The robot's wrist pitches and rolls about axes that cross, and this part stands at the crossing. 400 a year.

From that crossing: x is the pitch axis, y the roll axis, z up the forearm. The roll drive sits inside: a 45 mm case along y, its 58 mm flange seated at y = −25, its rear end at y = 32.5, with four M2.5 screws on 51 mm. A cable plug enters it from above, through a notch in its case 14 mm wide that runs from y = 24.1 to the rear end.

The part rocks ±45° between two ears with inner faces at x = ±35.5. Journals bolt to it there, each with a 9 mm pilot and an M6 screw. A push rod rocks it through a 10 mm pin with an M4 screw at y = 20, z = 0; the rod's inner face runs at x = −29.75. The rod pushes or pulls with 670 N, 1,200 at peak. Side plates turn just outside y = −32.5 and 33.

Bore, journals and push-rod pin must stand true to each other, so all are milled in one block.

A barrel of 58 mm, as wide as the drive's flange, leaves 6.5 mm of wall round the bore. Flats at x = ±29.5, 19 mm high, give the pin its face. Small 12 mm bosses rise from them to x = ±34.3, 1.2 mm short of the ears, so only the journals come near.

The pin stands in a recess 1 mm deep, which takes the rod's side load off the M4 screw; the journals' pilots do the same for the M6 screws. Those have under 10 mm of thread before the bore, and the M4 about 6, so the alloy is 7075-T6. A 14 mm notch at the rear lets the plug in. Tumbled and anodised.

The part in build123d (millimetres):

```python
"""Wrist cross. The barrel round the roll drive, which rocks between the forearm's ears."""

import math
from dataclasses import dataclass
from build123d import *

PITCH = {2: 0.4, 2.5: 0.45, 3: 0.5, 4: 0.7, 5: 0.8, 6: 1, 8: 1.25, 12: 1.75, 16: 2}
SLIP = 0.04
RING_PRESS = 0.01  # ball bearings' seats are M7
LEAD = 0.5  # lead-in chamfer of seats and pilots
LINK_BUSH = (10, 12)
LINK_M = 4
LINK_SUNK = 1
CRANK_R, CRANK_T = 20, 5.5
CRANK_X = 24
CROSS_FLAT = 19
EAR_X = 35.5
TRUNNION_M = 6
TRUNNION_PILOT = 9
EAR_GAP = 1.2


@dataclass(frozen=True)
class Drive:
    """A hollow joint module. z = 0 is the output face, and z runs to the rear"""
    name: str
    case: float
    length: float
    flange: float
    seat_at: float  # the flange's back
    mount: tuple  # circle, thread, count
    roller: tuple  # crossed roller bearing: bore, outside, width
    retainer_t: float
    clamp: tuple  # the retainer's screws: circle, thread, count, length
    output: tuple  # circle, thread, count
    pilot: float
    carrier_m: float
    dowel: float
    gears: tuple  # the reducer's length, and its output ring's plate
    teeth: tuple  # module; sun; planet at the fixed ring, and at the output ring
    planets: int
    pin: tuple  # three of these key the fixed ring and the brake: size, length
    brake: tuple  # thickness of the magnet with its armature, of the disc, and of the end plate
    seals: tuple  # on the rotor's shaft, behind the gears and before them: bore, outside, width
    motor: tuple  # outside, stack, over the windings, stator bore, air gap, rotor bore, bare rim
    slots: int
    poles: int
    ball: tuple  # rotor bearings
    tube: tuple
    sleeve: tuple  # the cable's sleeve: bore, and where it starts
    cores: tuple  # the trunk's: diameter, and how many lie side by side in each of two layers
    socket: tuple  # the mouth of the board's inner socket
    idler: tuple
    board: tuple  # diameter, thickness, screw circle, thread, room above
    cap: tuple  # the end cap's rim, width and depth; its lugs' height, thickness and width; its window's width
    notch: float  # lets the trunk's plug in
    stop: tuple  # end stop: the pin's size and length, its radius, its angles
    wrist: bool  # the wrist's drives have a smaller board and trunk
    rated: float
    peak: float
    speed: float

    nose = 1  # the output stands proud of the housing
    clamp_gap = 0.2  # under the retainer, so that its screws bear on the narrowest roller bearing too
    shoulder = (3, 2)  # behind the roller bearing's outer ring: height, thickness
    ring_rim = 2.2  # whole metal between the fixed ring's teeth and its pins' holes
    shield_t = 1.5  # the front shield's web
    shield_m = 2  # the rear shield's screws
    lip = 1  # behind a ball bearing's outer ring
    seal_lip = 0.5  # that a shaft seal is pressed against
    wave_t = 0.8  # working height of the washer that preloads the rotor's bearings
    play = 0.4  # between what turns and what stands
    magnet_gap = 0.75  # between the encoders' two rings
    pad_t = 0.5
    pilot_deep = 2
    lid_t = 2
    bell = 1.8  # the bore's mouth, where the trunk bends
    flange_at = property(lambda d: d.nose + d.mount[1] + 0.2)  # the mounting screws' heads lie in the retainer
    flange_t = property(lambda d: d.seat_at - d.flange_at)
    roller_at = property(lambda d: d.nose + d.retainer_t)
    gear_at = property(lambda d: d.roller_at + d.roller[2])
    shield_at = property(lambda d: d.gear_at + d.gears[0])
    plate_end = property(lambda d: d.gear_at + d.gears[1])
    row = property(lambda d: (d.shield_at - d.plate_end - 2.8) / 2)  # the planets' face width at each ring
    rows_at = property(lambda d: (d.plate_end + 1.3, d.plate_end + 1.7 + d.row))
    rings = property(lambda d: (d.teeth[1] + 2 * d.teeth[2], sum(d.teeth[1:])))  # teeth of the fixed ring, and of the output ring
    carrier_ratio = property(lambda d: 1 + d.rings[0] / d.teeth[1])
    ratio = property(lambda d: d.carrier_ratio / (1 - d.rings[0] * d.teeth[3] / (d.rings[1] * d.teeth[2])))
    ring_d = property(lambda d: d.roller[1] - 2)
    ring_at = property(lambda d: d.rows_at[1] - 0.1)
    skirt_bore = property(lambda d: d.teeth[0] * (d.rings[0] + 2.5) + 0.6)  # just outside the teeth's roots
    skirt_end = property(lambda d: d.shield_at + d.ring_rim + 1.5 * d.pin[0])
    shield_tap = property(lambda d: 1.5 * d.shield_m + 1)
    shield_d = property(lambda d: d.rear_d - 2 * SLIP)
    ball_seat = property(lambda d: d.ball[1] - RING_PRESS)
    ball_hub = property(lambda d: d.ball[1] + 4)
    hub_d = property(lambda d: d.roller[0] + 4)
    seal = property(lambda d: (d.hub_d, d.hub_d + 6, d.retainer_t - 1.5))  # on the output
    wave_at = property(lambda d: d.shield_at + d.seal_lip + d.seals[0][2])
    front_ball_at = property(lambda d: d.wave_at + d.wave_t)
    brake_at = property(lambda d: d.shield_at + d.shield_t)
    disc_at = property(lambda d: d.brake_at + d.brake[0])
    disc_d = property(lambda d: d.motor[3] - 1.4)
    disc_seat = property(lambda d: (d.ball[0] + 6, d.ball[0] + 3))  # on the shaft: diameter, and across its two flats
    collar_d = property(lambda d: d.motor[5] + 2)  # the rotor's stop
    rotor_at = property(lambda d: d.brake_at + sum(d.brake) + d.play)
    stack_at = property(lambda d: d.rotor_at + 2)
    rotor_end = property(lambda d: d.stack_at + d.motor[1] + 2)
    coil_at = property(lambda d: d.stack_at - (d.motor[2] - d.motor[1]) / 2)
    rear_at = property(lambda d: d.coil_at + d.motor[2] + 1)
    rear_d = property(lambda d: d.motor[0] + 1)
    board_top = property(lambda d: d.length - d.lid_t - d.board[4])
    board_at = property(lambda d: d.board_top - d.board[1])
    rear_end = property(lambda d: d.board_at - d.pad_t)
    magnet_end = property(lambda d: d.rear_end - 1)
    magnet_at = property(lambda d: d.magnet_end - 4)
    magnet_d = property(lambda d: d.ball[1] + 2)
    output_magnet_d = property(lambda d: 11.4 if d.wrist else 15)  # its rim runs under its sensor
    recess_d = property(lambda d: d.magnet_d + (3 if d.wrist else 6))  # in the rear shield, round the magnet rings
    rear_ball_at = property(lambda d: d.magnet_at - d.ball[2])
    cap_d = property(lambda d: d.rear_d + 2 * d.cap[0])
    boss_d = property(lambda d: 2 * d.board[3] + 0.5)  # under the board's screws
    board_bore = property(lambda d: d.tube[1] + 1)
    plug = property(lambda d: (0, d.board[0] / 2 - 4.5, d.board_top + (1.5 if d.wrist else 2.1)))  # where the trunk cable leaves its plug
    sun_seat = property(lambda d: d.ball[0] - 1)
    lead_r = property(lambda d: min(d.motor[0] / 2 - 5, d.board[0] / 2 - 3.5))  # where the motor's leads pass the rear shield
    lead_d = property(lambda d: 3.3 if d.wrist else 4.6)
    lead_slot = property(lambda d: 12 if d.wrist else 17)
    motor_plug = property(lambda d: (0, -12.3 if d.wrist else -21, d.board_top + 1))
    carrier_sunk = property(lambda d: max(d.carrier_m + 0.8, 4))
    phase = property(lambda d: 0 if d.output[2] == 6 else 45)
    half = property(lambda d: d.length / 2)


SMALL = Drive("Small", case=45, length=65, flange=58, seat_at=7.5, mount=(51, 2.5, 4), roller=(25, 41, 8), retainer_t=4, clamp=(49, 2.5, 8, 6), output=(19, 3, 4), pilot=12, carrier_m=2.5, dowel=2.5,
              gears=(11.3, 4), teeth=(0.4, 35, 25, 24), planets=6, pin=(2, 6), brake=(6.7, 0.9, 0.9), seals=((12, 16, 2.5), (10, 14, 2.5)),
              motor=(40, 8, 15.2, 25.5, 0.4, 17, 1.5), slots=12, poles=14, ball=(12, 18, 4), tube=(7, 5), sleeve=(4, 5), cores=(1.1, 2), socket=(-7.3, 0), idler=(17, 23, 4),
              board=(39, 1.2, 33, 2, 5.2), cap=(0.8, 1.5, 5, 3.5, 5, 12), notch=14, stop=(3, 10, 24.5, (90,)), wrist=True, rated=9.5, peak=17, speed=400)
UP, DOWN = (Align.CENTER, Align.CENTER, Align.MIN), (Align.CENTER, Align.CENTER, Align.MAX)
X, Y, Z = Vector(1, 0, 0), Vector(0, 1, 0), Vector(0, 0, 1)
CUT = Mode.SUBTRACT


def sin(degrees):
    return math.sin(math.radians(degrees))


def cos(degrees):
    return math.cos(math.radians(degrees))


def frame(point, z, y=None):
    """A place whose z axis points along z. For a hole or a screw, z points out of the material."""
    return Plane(point, x_dir=None if y is None else Vector(y).cross(Vector(z)), z_dir=z).location


def bolt_circle(pcd, count, z=0, out=1, phase=0):
    return [frame((pcd / 2 * cos(phase + 360 * k / count), pcd / 2 * sin(phase + 360 * k / count), z), Z * out) for k in range(count)]


def on(place, frames):
    return [place * f for f in frames]


def deeper(frames, depth):
    return [f * Pos(0, 0, -depth) for f in frames]


def box(x, y, z, mode=Mode.ADD):
    with Locations((sum(x) / 2, sum(y) / 2, sum(z) / 2)):
        Box(abs(x[1] - x[0]), abs(y[1] - y[0]), abs(z[1] - z[0]), mode=mode)


def boss(frames, d, height, mode=Mode.ADD):
    with Locations(*frames):
        Cylinder(d / 2, height, align=UP, mode=mode)


def hole(frames, d, depth, above=0):
    boss(deeper(frames, depth), d, depth + above, CUT)


def cone(frames, top, low, depth):
    with Locations(*frames):
        Cone(low / 2, top / 2, depth, align=DOWN, mode=CUT)


def seat(frames, d, depth):
    """A bore with its lead-in."""
    hole(frames, d, depth)
    cone(frames, d + 2 * LEAD, d, LEAD)


def tapped(frames, m, depth, above=0):
    """A blind thread, drilled three pitches deeper."""
    hole(frames, m, depth, above)
    hole(frames, round(m - PITCH[m], 2 if m < 4 else 1), depth + 3 * PITCH[m])


def mount_holes(d, z, out=-1):
    return bolt_circle(d.mount[0], d.mount[2], z, out, d.phase)


def drive_seat(place, d, depth):
    """The bore and the tapped holes that take a module; place is the face under its flange."""
    seat([place], d.case, depth)
    tapped(on(place, mount_holes(d, 0, 1)), d.mount[1], 2.25 * d.mount[1])


def pin_seat(place, depth):
    hole([place], LINK_BUSH[0], LINK_SUNK)
    hole([place], LINK_M, depth)


CROSS_PIN = frame((-CRANK_X - CRANK_T, CRANK_R, 0), -X)
CROSS_BOSSES = [frame((s * (EAR_X - EAR_GAP), 0, 0), X * s) for s in (-1, 1)]

front, back, flat, r = SMALL.seat_at - SMALL.half, SMALL.half, CRANK_X + CRANK_T, SMALL.flange / 2
touch = math.degrees(math.atan2(CROSS_FLAT / 2, flat) + math.acos(r / math.hypot(flat, CROSS_FLAT / 2)))
with BuildPart() as cross:
    with BuildSketch(Plane.XZ.offset(-front)):
        Circle(r)
        half = [(r * cos(touch), -r * sin(touch)), (flat, -CROSS_FLAT / 2), (flat, CROSS_FLAT / 2), (r * cos(touch), r * sin(touch))]
        Polygon(*half, *[(-x, -z) for x, z in half], align=None)
    extrude(amount=front - back)
    boss(deeper(CROSS_BOSSES, 6), 12, 6)
    drive_seat(frame((0, front, 0), -Y, Z), SMALL, back - front)
    hole(CROSS_BOSSES, TRUNNION_M, EAR_X - 20)
    hole(CROSS_BOSSES, TRUNNION_PILOT, 2.2)
    pin_seat(CROSS_PIN, flat - 20)
    box((-SMALL.notch / 2, SMALL.notch / 2), (back - 9, back), (20, r + 1), CUT)  # way in for the trunk's plug

result = cross.part
```
